- Closes the access opening in the left flank of a robot's cover, where a fixed charging post comes up through it.
- Datum: the lower front screw, in the plane of the flank. s runs level along the flank, rearward and 6.3° inward of the robot's length; t runs up the slope, which is 29.8°.
- M5 nuts in the flank at (s, t) = (0, 0), (294, 0), (284, 147) and (−1, 224).
- The opening's edges run 2 mm outside the lines through those nuts, with corners of 50 mm radius.
- Post: upright, 63.5 mm across the robot by 101.6 along it, corner radius 6, centred at (92, 133).
- The cover shifts 19 mm every way round the post and must not touch it.
- Finger safety: no gap round the post wider than 20 mm at rest.
- A tongue 84 mm wide sticks out 63 mm from the post's head. The plate goes on after it.
- A loose sheet collar round the post then lies on the plate. It laps the hole's edge by 12 mm and keeps hay and wash water out of the gap.
- Hosed weekly. 300 a year.

Two limits almost fix the gap round the post: more than 19 mm for the cover's movement, and no more than 20 for fingers. I take 19.7 mm all round, drawn in plan and projected straight down onto the middle of the sheet.

Seen from above, the hole is therefore 102.9 × 141.0 mm, with corners of 25.7 mm radius. An outline 19.5 mm off the post, with corners of 25.5 mm rounded on the sheet itself, would be simpler, but at two corners, inboard rear and outboard front, its gap would reach about 20.5 mm, over the limit. A larger radius would not cure that: the 27 mm it takes would leave 18.6 mm at the other two corners, and the post would touch there. The cut is also square to the sloping sheet, so on the inboard and outboard sides one rim of it comes 0.5 mm nearer the post. From 19.5 mm that would leave 19.0 mm, with nothing to spare; from 19.7 mm the gap is 19.2 to 19.7 mm. The screws have 0.25 mm of play in their holes, more than the 0.2 mm to spare, so the plate is centred round the post before they are tightened. On the slope the hole is longer, because the post passes through at an angle. The 84 mm tongue fits through it, so the plate can be slipped along the tongue and let down the post.

The plate is flat 304, 1.9 mm thick, cut by laser with no bends. It lies on the outside of the flank and overlaps the opening by 20 mm on every edge, so water runs off over the joint at the sides and the lower edge; at the upper edge, which faces the flow, a little can creep under. Its corners are rounded to 20 mm. Four 5.5 mm holes, 22 mm in from the edges, take the M5 screws, and removing them opens the flank for service.

The model, in CadQuery:

```python
"""Arm plate. The left access plate; it is hooked over the tongue once the cover is on, and leaves the cover its stroke round the post.

Drawn in the robot's coordinates: x to its right, y forward, z up. The brief's datum, the lower front screw, lies at about (-452, 58, 648).
"""

import math

import cadquery as cq

SKIN_T = 1.9
CLEAR = {3: 3.4, 4: 4.5, 5: 5.5, 6: 6.6, 8: 9, 10: 11, 12: 13}  # ISO 273 clearance holes
RIM_TOP = 583
RIM = [cq.Vector(x, y, RIM_TOP) for x, y in ((-568, 84), (-526, -294))]  # along the left flank, nose to tail
RIDGE = cq.Vector(-219, 125, 784)
HATCH_SLOPE, SHOULDER_Y = 7.5, -244
PLATE_MARGIN, PLATE_FOOT, PLATE_CORNER, PLATE_SCREW_IN = 17, 108, 20, 22
STROKE = 19  # of the cover round the post, every way
ARM_X = -327
ARM_Y = -20
ARM_W = 63.5
ARM_L = 101.6
ARM_CORNER = 6
ARM_GAP = STROKE + 0.7  # in plan, at the middle of the sheet; the square cut brings one rim 0.5 nearer the post

# The left flank's outer face: x along the rim, y up the slope, z off the cover
FLANK = cq.Plane(
    origin=RIM[0],
    xDir=RIM[1] - RIM[0],
    normal=(RIM[1] - RIM[0]).cross(RIDGE - RIM[0]),
)


def shoulder():
    """The point that the flank and the hatch's top share at SHOULDER_Y."""
    n = FLANK.zDir
    z = RIDGE.z + (SHOULDER_Y - RIDGE.y) * math.tan(math.radians(HATCH_SLOPE))
    x = RIM[0].x - (n.y * (SHOULDER_Y - RIM[0].y) + n.z * (z - RIM[0].z)) / n.x
    return cq.Vector(x, SHOULDER_Y, z)


def access_outline(inset=0):
    """The access plate's outline on the flank."""
    nose, tail, top_tail, top_nose = (
        FLANK.toLocalCoords(p) for p in (RIM[0], RIM[1], shoulder(), RIDGE)
    )
    foot = PLATE_FOOT - PLATE_MARGIN
    corners = [
        nose + (top_nose - nose) * (foot / top_nose.y),
        tail + (top_tail - tail) * (foot / top_tail.y),
        top_tail,
        top_nose,
    ]
    return (
        cq.Workplane(FLANK)
        .polyline([(c.x, c.y) for c in corners])
        .close()
        .offset2D(-(PLATE_MARGIN + inset), forConstruction=inset > 0)
    )


plate = (
    access_outline()
    .extrude(SKIN_T)
    .edges(cq.selectors.ParallelDirSelector(FLANK.zDir))
    .fillet(PLATE_CORNER)
)

screws = (
    access_outline(PLATE_SCREW_IN)
    .vertices()
    .circle(CLEAR[5] / 2)
    .extrude(2 * SKIN_T, both=True, combine=False)
)

# What lies within a gap of the charging post, seen from above; its corners are round in plan
column = (
    cq.Workplane("XY", origin=(ARM_X, ARM_Y, 0))
    .rect(ARM_W + 2 * ARM_GAP, ARM_L + 2 * ARM_GAP)
    .extrude(RIDGE.z)
    .edges("|Z")
    .fillet(ARM_CORNER + ARM_GAP)
)

# Its section in the middle of the sheet, cut square to the sheet
opening = (
    column.copyWorkplane(cq.Workplane(FLANK))
    .section(SKIN_T / 2)
    .wires()
    .toPending()
    .extrude(SKIN_T, both=True, combine=False)
)

result = plate.cut(screws).cut(opening)
```
